- Half of a prosthetic palm's skeleton, on the little finger's side. It hangs the hand on the wrist.
- Datum: middle of the wrist's bend axis, which is x; this half lies at x < 0; z up, y to the back of the hand.
- Wrist link: a 32 mm ring with its face at x = −9.5, holding a ball bearing of 15 mm bore from x = −2.5 to −9.5. A 26 × 3 mm O-ring on that face is squeezed to 2.5 mm. The link's neck, 8 mm thick, must meet a stop at ±55°.
- A 6 mm pin on the axis ends at x = −13. Its M4 screw, with a 9 mm washer and springs, pulls this half inward with 210 N.
- Other half: meets it at x = 0, joined by a 3 mm screw along x at y = 3.3, z = −21.5.
- Knuckle bar: 10 mm spigot, 7.5 mm long, at x = −31.5, rising from z = −58, held by a 2.2 mm screw from the back at z = −54.
- Palm plate: 4.4 mm boss from the front to y = −4.5, and a 2.2 mm screw from the back, at x = −27, z = −41.
- A 0.8 mm tendon runs down x = y = 0, turns back through the palm's balance link and rises again at x = 0, y = −4.8, then bends off to the thumb's post on a 6 mm radius.
- Worst load: 2.1 N·m of bend. 40 a year.

The part links a bearing on the wrist's axis to a spigot 31.5 mm to the side and 58 mm below. Printed PA12 makes that one curved piece; milling brings just the bearing's stub to size, 14.98 mm, so that it slides out when the O-ring is renewed.

A 32 mm ear stands from x = −12 to −20, which leaves the ring its 2.5 mm. A 26 mm step centres the O-ring, and a 9.4 mm pocket sinks the springs into the ear. Two lugs beside the neck end the bend at 55° each way.

From the ear a round leg of 16 mm sweeps out on a 22 mm radius and runs down to the bar. Its hollow end has 336 mm³ of section modulus before the small screw hole, so 2.1 N·m on this leg alone gives 6 MPa. That margin pays for the screw holes across it.

A bridge reaches in to x = 0 and meets the other half there. Half of the tendon's 2 mm duct lies in its face, flared at the top. A second groove in that face, at y = −4.8, clears the strand that goes to the thumb; it runs out at z = −22, where that duct has bent into the other half.

CAD program (CadQuery, mm):

```python
"""Heel frame."""

import math
import cadquery as cq

PLAY = 0.3
SLIP = 0.2
RUN = 0.04
SMALL, LARGE = 2.2, 3  # thread-forming screws
SCREW_HEAD = {SMALL: 4.2, LARGE: 5.6}
M4_WASHER = (4.3, 9, 0.8)
BEARING_BORE = 15
BEARING_W = 7
PIN_D = 6
BEND_RING = (26, 3)
BEND_RING_GAP = 2.5
CROSS_RING_D = 32
CROSS_HALF = 9.5
CROSS_NECK_HALF = 4
BEND_SEAT_X = -14
BEND_LUG, BEND_LUG_SPAN = [(16.3, 6), (19, 6), (19, 12), (15, 18.5), (15, 12), (16.3, 12)], 36  # radius and x; degrees
WRIST_BEND = (-55, 55)
PALM_EAR, STUB_D = (CROSS_HALF + BEND_RING_GAP, 20), BEARING_BORE - RUN / 2
LEG_X, LEG_D, LEG_BEND_R, LEG_BEND_Z, LEG_END, LEG_SPIGOT = 31.5, 16, 22, -40, -58, (10, 7.5)
BRIDGE_Z, BRIDGE_SCREW = (-26, -16.6), (-8, 3.3, -21.5)
HEEL_BLEND, HEEL_BLEND_R = [(-19, -5.5), (-20, -5.5), (-20, -13), (-27, -17.5), (-19, -20)], 12  # the ear flows into the leg
BAR_Y = (-1.5, 7.6)
PLATE_SCREW = (27, -41)
SPIGOT_SCREW_Z = -54
PALM_BOSS_D = 4.4
PALM_BOSS_Y = -4.5
THUMB_AT = (29, 0, -16)
THUMB_LEAN = 30
DUCT_D, DUCT_R, THUMB_WAY_Y, THUMB_WAY_Z = 2, 6, -4.3, -6.3  # the tendon's duct to the thumb, its bends, and where it passes the post


def spun_x(profile, span=360):
    """A profile of (radius, x) revolved about X, starting at +y."""
    return cq.Workplane("XY").polyline([(x, r) for r, x in profile]).close().revolve(span, (0, 0), (1, 0))


def screw_hole(at, x_dir, d, length, grip, top=2):
    """Head bore and countersink, clearance hole through the grip, and pilot hole of thread-forming screws."""
    head, clear, pilot = SCREW_HEAD[d] / 2 + 0.1, d / 2 + 0.1, 0.4 * d
    profile = [(0, top), (head, top), (head, 0.1), (clear, 0.1 + clear - head), (clear, -grip), (pilot, -grip), (pilot, -length - 0.6), (0, -length - 0.6)]
    plane = cq.Plane(origin=at, xDir=x_dir, normal=(0, 0, 1))
    return cq.Workplane(plane).polyline(profile).close().revolve(360, (0, 0), (0, 1))


def palm_frame():
    """The half on the thumb's side, before the features that only one half has."""
    web, stub = CROSS_HALF - BEARING_W, STUB_D / 2
    stop = WRIST_BEND[1] + math.degrees(math.asin(CROSS_NECK_HALF / BEND_LUG[1][0]))
    ear_w, ear_end = PALM_EAR[1] - PALM_EAR[0], BRIDGE_Z[0] - 1.5

    ear = (
        cq.Workplane("YZ", origin=(PALM_EAR[0], 0, 0))
        .polyline([(12, -10), (8.1, -16), (8.1, ear_end), (-8.1, ear_end), (-8.1, -16), (-12, -10)])
        .close()
        .extrude(ear_w)
    )
    ear = ear.edges("|X").edges(">>Z[-2]").fillet(8)
    ear = ear.edges("|X").edges("<Z").fillet(3)
    frame = (
        cq.Workplane("YZ", origin=(PALM_EAR[0], 0, 0))
        .circle(CROSS_RING_D / 2)
        .extrude(ear_w)
        .union(ear)
        .faces(">X")
        .edges()
        .chamfer(1.2)
    )

    frame = frame.union(
        spun_x([(0, web), (stub - 0.5, web), (stub, web + 0.5), (stub, CROSS_HALF + 0.7), (BEND_RING[0] / 2, CROSS_HALF + 0.7),
                (BEND_RING[0] / 2, PALM_EAR[0]), (0, PALM_EAR[0])])
    )  # the stub slides out of its bearing when the O-ring is renewed

    neck = cq.Workplane("XY").box(20, 2 * CROSS_NECK_HALF, 25, centered=(False, True, False))
    for start in (89 + stop, 91 - stop - BEND_LUG_SPAN):
        lug = spun_x(BEND_LUG, BEND_LUG_SPAN).rotate((0, 0, 0), (1, 0, 0), start)
        for angle in WRIST_BEND:
            lug = lug.cut(neck.rotate((0, 0, 0), (1, 0, 0), angle))
        frame = frame.union(lug)

    bridge = (
        cq.Workplane("XY", origin=(0, 0, BRIDGE_Z[0]))
        .box(PALM_EAR[0], 14, BRIDGE_Z[1] - BRIDGE_Z[0], centered=(False, True, False))
        .edges("|X")
        .fillet(2)
    )
    leg = cq.Workplane("XY", origin=(LEG_X, 0, LEG_END)).circle(LEG_D / 2).extrude(LEG_BEND_Z - LEG_END)
    leg_bend = (
        cq.Workplane("XY", origin=(LEG_X, 0, LEG_BEND_Z))
        .circle(LEG_D / 2)
        .revolve(74, (-LEG_BEND_R, 0), (-LEG_BEND_R, -1))
    )
    frame = frame.union(bridge).union(leg).union(leg_bend)

    spigot = cq.Workplane("XY", origin=(LEG_X, 0, LEG_END)).circle(LEG_SPIGOT[0] / 2 + 0.1).extrude(LEG_SPIGOT[1] + PLAY)
    pin = cq.Workplane("YZ").circle((PIN_D + PLAY) / 2).extrude(PALM_EAR[1])
    duct = (
        cq.Workplane("XZ")
        .polyline([(0, -30), (DUCT_D / 2, -30), (DUCT_D / 2, BRIDGE_Z[1] - 2), (DUCT_D, BRIDGE_Z[1]), (0, BRIDGE_Z[1])])
        .close()
        .revolve(360, (0, 0), (0, 1))
    )
    frame = frame.cut(spigot).cut(pin).cut(duct)

    # screws that go in from the back of the hand
    x, z = PLATE_SCREW
    frame = frame.cut(screw_hole((x, 4.8, z), (1, 0, 0), SMALL, 16, 13, top=5.2))
    frame = frame.cut(screw_hole((LEG_X, BAR_Y[1], SPIGOT_SCREW_Z), (1, 0, 0), SMALL, 10, 2.7))
    boss = cq.Workplane("XZ", origin=(x, PALM_BOSS_Y, z)).circle((PALM_BOSS_D + PLAY) / 2).extrude(PALM_BOSS_Y + 10)
    return frame.cut(boss)


def thumb_duct():
    """The tendon's duct from the balance link up into the bridge and round towards the thumb's post."""
    thumb_frame = cq.Location(THUMB_AT, (0, 1, 0), THUMB_LEAN)
    post = cq.Vector(*(thumb_frame * cq.Location((-6, THUMB_WAY_Y, THUMB_WAY_Z))).toTuple()[0])
    corner = cq.Vector(0, -4.8, -20)
    way = post - corner
    turn = way.getAngle(cq.Vector(0, 0, 1))
    bottom, bend_z = BRIDGE_Z[0] - 1, corner.z - DUCT_R * math.tan(turn / 2)
    rise = cq.Workplane("XY", origin=(corner.x, corner.y, bottom)).circle(DUCT_D / 2).extrude(bend_z - bottom)
    bend = (
        cq.Workplane(cq.Plane(origin=(corner.x, corner.y, bend_z), xDir=(way.x, way.y, 0), normal=(0, 0, 1)))
        .circle(DUCT_D / 2)
        .revolve(math.degrees(turn), (DUCT_R, 0), (DUCT_R, 1))
    )
    return rise.union(bend)


blend = (
    cq.Workplane("XZ", origin=(0, 4.5, 0))
    .polyline(HEEL_BLEND)
    .close()
    .extrude(9)
    .edges(cq.selectors.NearestToPointSelector((-20, 0, -13)))
    .fillet(HEEL_BLEND_R)
)
frame = palm_frame().mirror("YZ").union(blend)

bridge_screw = screw_hole(BRIDGE_SCREW, (0, 1, 0), LARGE, 16, 8, top=40 + BRIDGE_SCREW[0])
frame = frame.cut(bridge_screw).cut(thumb_duct())

spring_seat = (
    cq.Workplane("YZ", origin=(-PALM_EAR[1], 0, 0))
    .circle(M4_WASHER[1] / 2 + SLIP)
    .extrude(PALM_EAR[1] + BEND_SEAT_X)
)
frame = frame.cut(spring_seat)  # for the bend's springs

result = frame
```
